Please design the pivot on which a two-roller bogie rocks in the tip of a stacker's support leg.

Measured from the leg's middle, the leg's two cheeks are 12 mm thick with outer faces at 60 mm each side. The bogie's two plates are 10 mm thick with outer faces at 47 mm. All four have 16 mm reamed holes in line. The worst load is 8.4 kN upward, shared by the two plates. The bogie rocks up to 4 degrees either way as it crosses floor joints.

A fork drops over the leg, and its walls pass 84 mm from the middle. The pivot must stay in place without attention, yet come out when rollers are changed. Wet floors happen. 200 a year.

Each side carries 4.2 kN, and plate and cheek centres are 12 mm apart, so the pin bends with 50 Nm. At 15.9 mm diameter, less an 8 mm threaded hole, that gives about 137 MPa. C45 bar takes this without hardening, and the motion is only a slow rock.

The diameter leaves 0.1 mm of play in the reamed holes, so the pin slides in and out by hand. Its 120 mm length ends flush with the cheeks. Both ends are tapped M8, 17 mm deep, for a screw and a large washer that overlaps the cheek. That holds the pin both ways, stands out only a few millimetres and stays well inside the fork's walls. Both screws go in with medium threadlocker, since the rocking could otherwise work them loose and let the pin wander out.

The pin is turned, with 1 mm chamfers to lead it through four holes, and zinc plated against wet floors.

The model, in CadQuery:

```python
"""Bogie pin."""

import cadquery as cq

PITCH = {3: 0.5, 4: 0.7, 5: 0.8, 6: 1, 8: 1.25, 10: 1.5, 12: 1.75, 16: 2}
LEG_W = 120
BOGIE_PIN = 16


def tapped(body, face, d, depth):
    """A blind thread, with its tap drill three pitches deeper."""
    drill = round(d - PITCH[d], 2)
    return body.faces(face).workplane(origin=(0, 0, 0)).cboreHole(drill, d, depth, depth + 3 * PITCH[d])


r = BOGIE_PIN / 2 - 0.05
part = cq.Workplane("XY").circle(r).extrude(LEG_W / 2, both=True).faces("|Z").edges().chamfer(1)
for face in (">Z", "<Z"):
    part = tapped(part, face, 8, 17)

result = part
```
